- Right half of a toy's gearbox; it also stops the right wheel rolling backward. 200,000 a year, greased, indoors.
- Datum: gearbox middle x = 0, this side negative; points are (y back, z above floor).
- Turning steel shafts: 3 mm at (0, 59) and (21, 8.5); 2 mm at (−7.5, 39.5).
- Motor at (−7.5, 28.25): 25 long, 15.1 over flats but 14.1 on the 5 mm next to this plate, 6.1 boss; two solder tabs pass the plate, 6.6 before and behind the axis.
- Fixed 2 mm pins from x = −6.8, with the gears' near faces: (−7.5, 49.5) 5.8; (2.5, 49.3) 2.8; (10.3, 43) −0.2; (13.2, 33.5) and (16.9, 19.2) −3.2.
- Other half's posts, 4.7 thick, end at x = −12.6: (0, 88), (12.6, 56), (7, 24.6), (−14.2, 40.6).
- Ball stud, 2.5 shank: ball at x = −28, (0, 100.7).
- Screws are 2.3 mm, in the posts and in the bowl's bosses below: x = −19.4, (13, 27); x = −20.4, (−21, 32), with a 2.44 mm dowel at x = −16.1.
- Wheel flange on the lower shaft: 12 saw teeth, radius 7.7, 0.6 deep, x = −14.65 to −16.35.
- Wires down the outer face: two of 0.8 mm at (7.5, 63.5), two of 1 mm at (−6.5, 62.5). They must keep off the crank on the upper 3 mm shaft, whose arm turns beyond x = −17.5.

Bearings, pin holders and a spring in one piece call for acetal: it runs on greased steel and flexes without tiring. Moulding gives all bores in one shot.

- A 1.5 mm plate with a 3 mm rim carries everything. The 3 mm shafts run in bearings 2.5 mm long.
- Long bosses hold the pins and end 0.15 mm short of each gear, so they also locate the gears endwise.
- Shallow sockets centre the four posts, and screws pass through them.
- A ledge reaches past the motor's slimmer end and lies about 0.1 mm over its flat, which keeps it from turning.
- Two slotted tabs take the screws from above. The front slot's end also fits the dowel.
- The backstop is a finger 0.8 mm thick and about 11 mm long, leaning 15° on to the wheel's teeth. Lifting 0.6 mm over a tooth strains it by 1.5 × 0.8 × 0.6/11² = 0.6%, which acetal takes again and again.
- Two wire hooks stand on the outer face.

CAD program (build123d, mm):

```python
"""Gearbox right. The plate behind the motor, with the long bosses for the gear pins, and the backstop."""

import math
from build123d import *

TWIST = 15
SWING = 18.5
DRAFT = 1
FINE_DRAFT = 0.6  # ribs, bosses and bores
PRESS = 0.06  # interference on the blank of a knurled pin or shaft; the knurl's crests add 0.15
LEAD_IN = 0.3  # chamfer at the mouth of a bore
CLEAR_R = 1.3
BOSS_R = 2.5
SEAT = 2
SHOULDER_Z = 79
BACK_FOOT, FRONT_FOOT = (19.4, 13, 27), (20.4, -21, 32)  # the gearbox's four screws in the bowl
DOWEL_X, DOWEL_R = 16.1, 1.22  # two dowels of the bowl stand in the ends of the front feet's slots
MODULE = 0.5
SHIFT = 0.3
FACE_W, PINION_W, GEAR_STEP = 2.5, 3.3, 3
MOTOR_TEETH, FIRST_TEETH, PINION_TEETH, WHEEL_TEETH, AXLE_TEETH = 9, 36, 10, 30, 16  # 108 : 1 to the cranks
PIN_D, PIN_L = 2, 20  # gear pins
RUN = 0.07
BOX_IN, BOX_T, BOX_RIM = 12.6, 1.5, 3  # gearbox: inner face from the middle, plate, rim
BOX_OUT = BOX_IN + BOX_T
BEARING_X, HUB_X = BOX_IN - 1, BOX_OUT + 0.25  # inner end of the shafts' bearings; inner face of cranks and wheels
BOX_OUTLINE = [(15.5, 3.9, 4.5), (26.5, 3.9, 4.5), (26.5, 33, 12), (19.5, 55, 12), (15, 62, 6), (7, 69, 8), (5.5, 106, 5), (-5.5, 106, 5),
               (-7, 69, 12), (-17.6, 54, 10), (-19.2, 40, 12), (-19.2, 19.2, 7), (12, 19.2, 0.8)]  # y, z, radius
BOX_POSTS = [(0, 88), (12.6, 56), (7, 24.6), (-14.2, 40.6)]
TOE_CLIP, MOTOR_CLIP, CLIP_HALF, CLIP_GAP = (7.5, 63.5), (-6.5, 62.5), 1.5, 1.3  # hooks that keep the wires off the cranks
CRANK_AT, AXLE_AT, SECOND_AT = (0, 59), (21, 8.5), (-7.5, 49.5)  # y, z of the shafts
FOURTH_WAY = -39  # from the third shaft to the first of the wheel branch
SECOND_X = 11.6
SHAFT_D = 3
BALL_X = 28
STUD_D = 2.5
STUD_L = 10
STUD_OUT = 4.5
LEVER_L = BALL_X * math.sin(math.radians(TWIST)) / math.tan(math.radians(SWING))
WHEEL_FLANGE_R = 7.7
PAWL_T = 0.8
BACKSTOP_DEEP = 0.6
BACKSTOP_LEAN = 15
BACKSTOP_W = 1.85
MOTOR_FLATS = 15.1
MOTOR_BOSS_D = 6.1
MOTOR_TAB_OUT = 6.6
STANDING = (Align.CENTER, Align.CENTER, Align.MIN)


def sin(angle):
    return math.sin(math.radians(angle))


def cos(angle):
    return math.cos(math.radians(angle))


def tan(angle):
    return math.tan(math.radians(angle))


def polar(radius, angle, about=(0, 0)):
    return about[0] + radius * cos(angle), about[1] + radius * sin(angle)


def bearing(a, b):
    return math.degrees(math.atan2(b[1] - a[1], b[0] - a[0]))


def outline(corners, plane=Plane.XY, grow=0.0):
    """A closed wire through corners (x, y) or (x, y, radius), pushed outward by grow."""
    points = [Vector(*c[:2]) for c in corners]
    sense = math.copysign(1, sum(a.cross(b).Z for a, b in zip(points, points[1:] + points[:1])))
    stops = []
    for k, p in enumerate(points):
        come, go = (p - points[k - 1]).normalized(), (points[(k + 1) % len(points)] - p).normalized()
        turn = math.atan2(come.cross(go).Z, come.dot(go))
        p += (come + go).normalized().cross(Vector(0, 0, sense)) * (grow / math.cos(turn / 2))
        if len(corners[k]) > 2:
            radius = max(corners[k][2] + grow * math.copysign(1, turn * sense), 0.2)
            back = radius * math.tan(abs(turn) / 2)
            stops.append([p - come * back, p + (go - come).normalized() * (radius / math.cos(turn / 2) - radius), p + go * back])
        else:
            stops.append([p])
    stops = [[plane.from_local_coords(p) for p in stop] for stop in stops]
    edges = []
    for stop, after in zip(stops, stops[1:] + stops[:1]):
        edges += [Edge.make_three_point_arc(*stop)] if len(stop) > 1 else []
        edges.append(Edge.make_line(stop[-1], after[0]))
    return Wire(edges)


def sketch(corners, plane=Plane.XY, grow=0.0):
    return Face(outline(corners, plane, grow))


def prism(corners, plane, height, draft=DRAFT, grow=0.0):
    """The outline, drawn from its plane over height (against the normal if negative) and narrowing by the draft."""
    with BuildPart() as feature:
        if draft:
            loft([sketch(corners, plane, grow), sketch(corners, plane.offset(height), grow - abs(height) * tan(draft))], ruled=True)
        else:
            extrude(sketch(corners, plane, grow), amount=height, dir=plane.z_dir)
    return feature.solid()


def oblong(x0, x1, y0, y1, *radius):
    return [(x, y, *radius) for x, y in ((x0, y0), (x1, y0), (x1, y1), (x0, y1))]


def taper(plane, first, second, length):
    with BuildPart(plane) as feature:
        if first == second:
            Cylinder(first, length, align=STANDING)
        else:
            Cone(first, second, length, align=STANDING)
    return feature.solid()


def peg(start, end, radius, draft=FINE_DRAFT):
    """A round boss or hole with this radius at its start, narrowing toward its end by the draft."""
    way = Vector(end) - Vector(start)
    return taper(Plane(start, z_dir=way), radius, radius - way.length * tan(draft), way.length)


def across(x):
    """The plane square to the shoulders at x; its coordinates are y and z."""
    return Plane.YZ.offset(x)


def level(z):
    return Plane.XY.offset(z)


def lead_in(at, way, radius, deep=LEAD_IN):
    """The chamfer at the mouth of a hole that runs from at along way."""
    return taper(Plane(at, z_dir=way), radius + deep, radius - 0.05, deep + 0.05)


def shift(count):
    return SHIFT if count < WHEEL_TEETH else -SHIFT


def centres(a, b):
    return MODULE * ((a + b) / 2 + shift(a) + shift(b))


def meet(a, ra, b, rb):
    """The point ra from a and rb from b, left of the line from a to b."""
    far = math.dist(a, b)
    return polar(ra, bearing(a, b) + math.degrees(math.acos((ra * ra + far * far - rb * rb) / (2 * ra * far))), a)


STAGE = centres(PINION_TEETH, WHEEL_TEETH)
FIRST_AT = polar(STAGE, -90, SECOND_AT)
MOTOR_AT = polar(centres(MOTOR_TEETH, FIRST_TEETH), -90, FIRST_AT)
THIRD_AT = meet(CRANK_AT, STAGE, SECOND_AT, STAGE)
FOURTH_AT = polar(STAGE, FOURTH_WAY, THIRD_AT)
UPPER_IDLER_AT = polar(STAGE, bearing(FOURTH_AT, AXLE_AT), FOURTH_AT)
LOWER_IDLER_AT = meet(AXLE_AT, centres(WHEEL_TEETH, AXLE_TEETH), UPPER_IDLER_AT, centres(WHEEL_TEETH, WHEEL_TEETH))
THIRD_X, OUTPUT_X, IDLER_X = (SECOND_X - k * GEAR_STEP for k in (1, 2, 3))  # outer faces of the wheels
STUD_AT = (0, SHOULDER_Z + LEVER_L)
LOOSE_GEARS = [(SECOND_AT, SECOND_X, FACE_W + PINION_W), (THIRD_AT, THIRD_X, FACE_W + PINION_W), (FOURTH_AT, OUTPUT_X, FACE_W + PINION_W),
               (UPPER_IDLER_AT, IDLER_X, FACE_W + PINION_W), (LOWER_IDLER_AT, IDLER_X, FACE_W + PINION_W)]
PIN_X = BOX_OUT - 0.9 - PIN_L  # inner end of the gear pins


def clip_places(side):
    return [TOE_CLIP] if side > 0 else [TOE_CLIP, MOTOR_CLIP]


def clip_frame(side, at):
    """At a wire clip on a plate's outer face: x runs away from the crankshaft, y out of the plate."""
    away = math.copysign(1, at[0])
    return Plane((side * BOX_OUT, *at), x_dir=(0, away, 0), z_dir=(0, 0, -away * side))


def clip_hook(side, at):
    half, gap = CLIP_HALF, CLIP_GAP
    section = [(half, 0), (half + 1.3, 0), (half + 1.25, gap + 1.1, 0.6), (0.2 - half, gap + 1.1), (0.2 - half, gap - 0.5), (0.7 - half, gap), (half, gap)]
    return prism(section, clip_frame(side, at).offset(-half), 2 * half, 0)


def clip_window(side, at):
    """The room under a clip's hook, and the window through the plate behind it."""
    half, gap = CLIP_HALF, CLIP_GAP
    return prism(oblong(-half, half, -BOX_T - 1, gap), clip_frame(side, at).offset(-half - 0.1), 2 * half + 0.2, 0) - clip_hook(side, at)


def backstop_ends():
    """Tip and root of the backstop's inner face."""
    y, z = polar(WHEEL_FLANGE_R - BACKSTOP_DEEP + 0.02, 180, AXLE_AT)
    top = BOX_OUTLINE[-1][1]
    return (y, z), (y - (top - z) * tan(BACKSTOP_LEAN), top)


def backstop_outline():
    tip, (y, z) = backstop_ends()
    return [tip, (y, z, 0.4), (y + 1, z + 0.3), (y + 1, z + 2.2, 0.5), (y - 2, z + 2.2, 0.5), (y - 2, z + 0.1), (y - PAWL_T - 0.05, z, 0.4), (tip[0] - PAWL_T - 0.03, tip[1])]


def backstop_relief():
    """The step that sets the finger off the plate's face."""
    return prism(backstop_outline(), across(-BOX_OUT), BOX_OUT - HUB_X, 0).split(level(BOX_OUTLINE[-1][1]), Keep.BOTTOM)


def backstop():
    """A spring finger that hangs from a pad on the right plate and rests on the ratchet wheel's flange."""
    return prism(backstop_outline(), across(-BOX_OUT), -BACKSTOP_W, 0) - backstop_relief()


def box_foot(side, at, slot_end):
    """A tab on the plate's outer face that lies on a boss of the bowl; the slot for its screw is open outward."""
    x, y, z = at
    tab = prism(oblong(y - 3.4, y + 3.4, z - 0.08, z + SEAT + 0.08, 0.4), across(side * BOX_OUT), side * (x + 3 - BOX_OUT), FINE_DRAFT)
    slot = [(x + 5, y - CLEAR_R - 0.1), (x + 5, y + CLEAR_R + 0.1), (slot_end, y + CLEAR_R, 1.2), (slot_end, y - CLEAR_R, 1.2)]
    return tab - prism([(side * a, *rest) for a, *rest in slot], level(z - 1), 4, 0)


def box_plate(side):
    """A side plate with its rim, bearings, two feet, wire clips and the boss for the shoulder's ball stud."""
    def rod(at, start, end, radius, draft=FINE_DRAFT):
        return peg((side * start, *at), (side * end, *at), radius, draft)

    (_, y, z), top = FRONT_FOOT, BALL_X - STUD_OUT
    with BuildPart() as plate:
        add(prism(BOX_OUTLINE, across(side * BOX_OUT), -side * (BOX_T + BOX_RIM)))
        add(prism(BOX_OUTLINE, across(side * BOX_IN), -side * BOX_RIM, -DRAFT, -1.25), mode=Mode.SUBTRACT)
        add([rod(STUD_AT, BOX_OUT, top, 2.9), rod(CRANK_AT, BOX_IN, BEARING_X, 2.8), rod(AXLE_AT, BOX_IN, BEARING_X, 2.35)])
        add([clip_window(side, at) for at in clip_places(side)], mode=Mode.SUBTRACT)
        add([clip_hook(side, at) for at in clip_places(side)])
        ear = [(y + 2.6, z - 4), (y + 2.6, z + SEAT + 4), (y - 3.8, z + SEAT + 0.8, 1), (y - 3.8, z - 0.8, 1)]  # carries the front foot
        add(prism(ear, across(side * BOX_OUT), -side * SEAT))
        add([box_foot(side, BACK_FOOT, BACK_FOOT[0] - CLEAR_R), box_foot(side, FRONT_FOOT, DOWEL_X - DOWEL_R - 0.1)])
        add([rod(STUD_AT, top, BALL_X - STUD_L, (STUD_D - PRESS) / 2, 0), rod(STUD_AT, BOX_IN, BALL_X - STUD_L - 1.2, 1.4),
             rod(CRANK_AT, BEARING_X, BOX_OUT, SHAFT_D / 2 + RUN, 0), rod(AXLE_AT, BEARING_X, BOX_OUT, SHAFT_D / 2 + RUN, 0),
             rod(FIRST_AT, BOX_IN, BOX_OUT, PIN_D / 2 + RUN + 0.02, 0), rod(MOTOR_AT, BOX_IN, BOX_OUT, MOTOR_BOSS_D / 2 + RUN, 0)], mode=Mode.SUBTRACT)
        mouths = [(BEARING_X, CRANK_AT, SHAFT_D), (BEARING_X, AXLE_AT, SHAFT_D), (BOX_IN, FIRST_AT, PIN_D), (BOX_IN, MOTOR_AT, MOTOR_BOSS_D)]
        add([lead_in((side * x, *at), (side, 0, 0), size / 2) for x, at, size in mouths], mode=Mode.SUBTRACT)
        add(lead_in((side * top, *STUD_AT), (-side, 0, 0), STUD_D / 2 - PRESS / 2), mode=Mode.SUBTRACT)
    return plate.part


y, z = MOTOR_AT
with BuildPart() as half:
    add([box_plate(-1), backstop()])
    add([peg((face - length - 0.15, *at), (-BOX_IN, *at), 2.1, -FINE_DRAFT) for at, face, length in LOOSE_GEARS])
    add([peg((-BOX_IN, *at), (1.5 - BOX_IN, *at), BOSS_R + 1.1, 0) for at in BOX_POSTS])  # sockets for the posts
    add(prism(oblong(y - 3.5, y + 3.5, z + MOTOR_FLATS / 2 + 0.05, z + MOTOR_FLATS / 2 + 1.2), across(-BOX_IN), BOX_RIM + 4, FINE_DRAFT))  # keeps the motor from turning
    add([peg((-BOX_IN, *at), (2 - BOX_IN, *at), BOSS_R - 0.08, 0) for at in BOX_POSTS], mode=Mode.SUBTRACT)
    add([peg((-BOX_OUT, *at), (-BOX_IN, *at), CLEAR_R, 0) for at in BOX_POSTS], mode=Mode.SUBTRACT)
    add([peg((PIN_X, *at), (face, *at), PIN_D / 2 + 0.02, -FINE_DRAFT) for at, face, _ in LOOSE_GEARS], mode=Mode.SUBTRACT)
    add([lead_in((face - length - 0.15, *at), (-1, 0, 0), PIN_D / 2) for at, face, length in LOOSE_GEARS], mode=Mode.SUBTRACT)
    add([lead_in((1.5 - BOX_IN, *at), (-1, 0, 0), BOSS_R - 0.08) for at in BOX_POSTS], mode=Mode.SUBTRACT)
    add([peg((-BOX_OUT, *at), (PIN_X - 1.2, *at), 1.1) for at, _, _ in LOOSE_GEARS], mode=Mode.SUBTRACT)
    add([peg((-BOX_OUT, y + side * MOTOR_TAB_OUT, z), (-BOX_IN, y + side * MOTOR_TAB_OUT, z), 1.6, 0) for side in (1, -1)], mode=Mode.SUBTRACT)

result = half.part
```
